Track wheels are lifted from below into a welded steel beam, then clamped along their axle by an M10 bolt at each end. The beam's width varies with welding, so the wheel set is made short. This part fills what is left.

- Nominal gap: 0.9 mm, between the beam's flat leg and the end of a spacer 22.2 mm in outside and 17.5 mm in inside diameter.
- At two of a machine's six wheels the bolt passes this leg through a round 11 mm hole, at the other four through a level slot 11 mm wide, along which the wheel is moved to tighten the track.
- It must go in from below with the wheel set already in place, and the fitter must be able to hold it there while the bolt is tightened.
- The beam's lower edge is 22 mm below the lowest axle; nothing may hang out under it.
- It carries only the bolt's clamping force.
- Mud, water, salt.
- 3,000 a year.

Once the wheel set is in, a closed ring could be added only with the outer bolt out, so the shim is a fork: a slot 11 mm wide, open at the top, slides up astride the M10 bolt.

It is cut by laser from 0.91 mm DC01 sheet, which matches the nominal gap. Other gauges can be cut from the same outline for a beam that came out wider or narrower.

The width of 24 mm covers the spacer's 22.2 mm face, so at a round hole the clamping force passes over the whole ring except at the shim's slot. Where the leg is slotted too, both sides of the ring are also left unbacked, and about 48 of the 110 mm² between its 0.3 mm chamfers carry the force. A tail reaches 20 mm below the axle. It gives the fitter something to push and hold, and stays 2 mm inside the beam's edge. Corners are rounded 2 mm at the top and 3 mm at the tail.

Zinc plating protects it. A thick paint film would settle under the bolt and loosen it.

The part in build123d (millimetres):

```python
"""Axle shim. Pushed up from below, astride the axle's bolt."""

from build123d import *

CLEAR = {3: 3.4, 4: 4.5, 6: 6.6, 8: 9, 10: 11, 12: 13}  # clearance holes
SHIM_T, SHIM_W, SHIM_TAIL = 0.91, 24, 20  # a wheel set goes into the beam with this play; a slotted shim to suit takes it up


def outline(*corners):
    """A face through corners (x, y), or (x, y, radius) where they are rounded."""
    if sum(a[0] * b[1] - a[1] * b[0] for a, b in zip(corners, corners[1:] + corners[:1])) < 0:
        corners = corners[::-1]
    with BuildSketch() as face:
        Polygon(*[c[:2] for c in corners], align=None)
        for c in corners:
            if len(c) > 2:
                fillet(face.vertices().sort_by_distance((c[0], c[1], 0))[0], c[2])
    return face.sketch


r, slot = SHIM_W / 2, CLEAR[10] / 2
with BuildPart() as shim:
    with BuildSketch():
        add(outline((-r, -SHIM_TAIL, 3), (r, -SHIM_TAIL, 3), (r, r, 2), (-r, r, 2)))
        with Locations((0, r)):
            SlotCenterToCenter(SHIM_W, 2 * slot, rotation=90, mode=Mode.SUBTRACT)
    extrude(amount=SHIM_T)

result = shim.part
```
